When a prosthetic knee brakes, this part pushes a damper's piston with 8.95 kN over a stroke of 42.8 mm. Its datum is the shoulder that bears on the piston: below it lie a washer, 8.1 mm in the bore and 3 thick, and then 8 mm of M8 thread in the piston; above it the shaft slides in a 10 mm guide and seal. A lined bush, 10 mm outside and 10 long, is centred 105.9 mm above the shoulder and swings in a slot 12 mm wide. With the knee straight, the 25 mm knee axle stands in the way, its centre 16.8 mm ahead of the bush and 18.6 below, and at full bend the guide's nut comes up to 35.5 mm below the bush. At full bend the socket adapter also comes close behind the rod: within 10.1 mm of its centreline at 2.3 mm below the bush, and within 11.4 mm at 21.5 mm below. Guide and seals must go on from the piston's end, and 4,000 are needed a year.

The axle's surface comes within 4.3 mm of the rod's centreline, less than a 10 mm shaft's own radius. The rod must be hollowed there, and the lost metal has to return behind.

I turn it in one piece from 42CrMo4 with a 16 mm thick end, then mill the crook and eye from that end. The hollow clears the axle by 0.6 mm, and the metal behind it reaches 8 mm back. The offset still adds bending; I estimate 160 MPa there, against 8,950 / 78 = 115 MPa in the shaft. The thick end starts 34 mm below the eye, which leaves 1.5 mm over the nut.

The eye is 10.4 mm wide, so it covers the bush and runs free in the slot. At the other end a short 15 degree taper leads the seals over the shoulder.

Hardening to 35 HRC gives strength, and hard chrome on the ground shaft gives the seal a lasting surface.

The part in build123d (millimetres):

```python
"""Piston rod."""

import math
from build123d import *

def sin(degrees):
    return math.sin(math.radians(degrees))


def cos(degrees):
    return math.cos(math.radians(degrees))


def tan(degrees):
    return math.tan(math.radians(degrees))


AXIS_X = -5  # the knee axis lies behind the load line, so that standing holds it straight
LEAD_IN = 0.4
PIVOT_X, PIVOT_Z = AXIS_X, -195
BEARING_BORE = 25
CRANK = 25
CRANK_RISE = 43
TRUNNION_Z = 2  # the lower pivot: the cylinder hangs low enough for the socket to clear it by 3 mm at full bend
BUSH_D = 10
ROD_D = 10
ROD_THREAD = 8
ROD_LEAD_L, ROD_LEAD_AT = 0.8, 15  # leads the seals over the rod's shoulder
PISTON_L = 11
BUFFER_T = 4
BUFFER_SQUEEZE = 0.8
GLAND_UNDER = 112.1
EYE_R, EYE_W, EYE_FILLET = 7, 10.4, 3.5
CROOK_D, CROOK_FULL, CROOK_END, CROOK_PLAY = 16, 20, 34, 0.6  # under its eye the rod is thicker, and hollowed to pass the axle
RUNNING = 0.04
UP = Align.CENTER, Align.CENTER, Align.MIN
DOWN = Align.CENTER, Align.CENTER, Align.MAX


def boss(d, start, end, mode=Mode.ADD):
    """A round feature along z, at each place in force."""
    with Locations((0, 0, min(start, end))):
        Cylinder(d / 2, abs(end - start), align=UP, mode=mode)


def bore(d, start, end):
    boss(d, start, end, Mode.SUBTRACT)


def mouth(d, size=LEAD_IN):
    """The lead-in of a hole that opens at each place in force."""
    Cone(d / 2, d / 2 + size, size, align=DOWN, mode=Mode.SUBTRACT)


def groove(root, middle, width):
    place = Plane.XY.offset(middle - width / 2)
    add(Solid.make_cylinder(root / 2 + 6, width, place) - Solid.make_cylinder(root / 2, width, place), mode=Mode.SUBTRACT)


def lead_in(*rims, size=LEAD_IN):
    """Chamfers the round edges given as (diameter, z)."""
    circles = edges().filter_by(GeomType.CIRCLE)
    chamfer([e for e in circles if any(abs(e.radius - d / 2) + (e.arc_center - Vector(0, 0, z)).length < 1e-4 for d, z in rims)], size)


def side_face(side, y, x=0.0, z=0.0):
    """The plane at that distance to one side, looking outward."""
    return Plane((x, side * y, z), x_dir=(1, 0, 0), z_dir=(0, side, 0))


SIDES = 1, -1


def damper_line(bend):
    """Length between the pivots, and lean (backward is negative), with the knee bent so far."""
    x, z = AXIS_X - CRANK * cos(CRANK_RISE - bend) - PIVOT_X, CRANK * sin(CRANK_RISE - bend) - PIVOT_Z
    return math.hypot(x, z), math.degrees(math.atan2(x, z))


ROD_L = round(TRUNNION_Z + damper_line(0)[0] - GLAND_UNDER + BUFFER_T - BUFFER_SQUEEZE, 1)  # from the piston to the eye's middle


def rod_blank():
    """The rod as turned, with a thick end for crook and eye."""
    with BuildPart() as blank:
        boss(ROD_D - RUNNING, ROD_LEAD_L, ROD_L)
        Cone((ROD_D - RUNNING) / 2 - ROD_LEAD_L * tan(ROD_LEAD_AT), (ROD_D - RUNNING) / 2, ROD_LEAD_L, align=UP)
        with Locations((0, 0, ROD_L - CROOK_END)):
            Cone((ROD_D - RUNNING) / 2, CROOK_D / 2, CROOK_END - CROOK_FULL, align=UP)
        boss(CROOK_D, ROD_L - CROOK_FULL, ROD_L + EYE_R + 0.5)
        boss(ROD_THREAD, -PISTON_L, 0)
        groove(ROD_THREAD - 1.7, -1, 2)
        lead_in((ROD_THREAD, -PISTON_L), size=0.8)
    return blank.part


def rod_outline():
    """The rod from the side, round its eye: hollow in front for the axle, and waisted behind for the socket adapter at full bend."""
    lean, wide = damper_line(0)[1], CROOK_D / 2 + 1
    with BuildSketch(mode=Mode.PRIVATE) as outline:
        Polygon((-wide, -2 * ROD_L), (wide, -2 * ROD_L), (wide, -CROOK_FULL), (ROD_D / 2 - 0.5, -CROOK_FULL), (ROD_D / 2 - 0.5, 0), (-EYE_R / 2, 0),
                (-wide, 2 - CROOK_FULL), align=None)
        Circle(EYE_R)
        fillet([v for v in vertices() if -EYE_R < v.Y < -1], EYE_FILLET)
        with Locations((CRANK * cos(CRANK_RISE - lean), -CRANK * sin(CRANK_RISE - lean))):
            Circle(BEARING_BORE / 2 + CROOK_PLAY, mode=Mode.SUBTRACT)
    return outline.sketch


# Rod and eye are one piece. Gland and seals go on from the piston's end, over a fitting sleeve and with the lip trailing;
# a bar through the eye holds the rod while the piston is tightened to 10 N m
with BuildPart() as rod:
    add(rod_blank())
    extrude(Pos(0, 0, ROD_L) * (Plane.XZ * rod_outline()), EYE_W / 2, both=True, mode=Mode.INTERSECT)
    with Locations(*(side_face(side, EYE_W / 2, 0, ROD_L) for side in SIDES)):
        bore(BUSH_D, -EYE_W, 0)
        mouth(BUSH_D)

result = rod.part
```
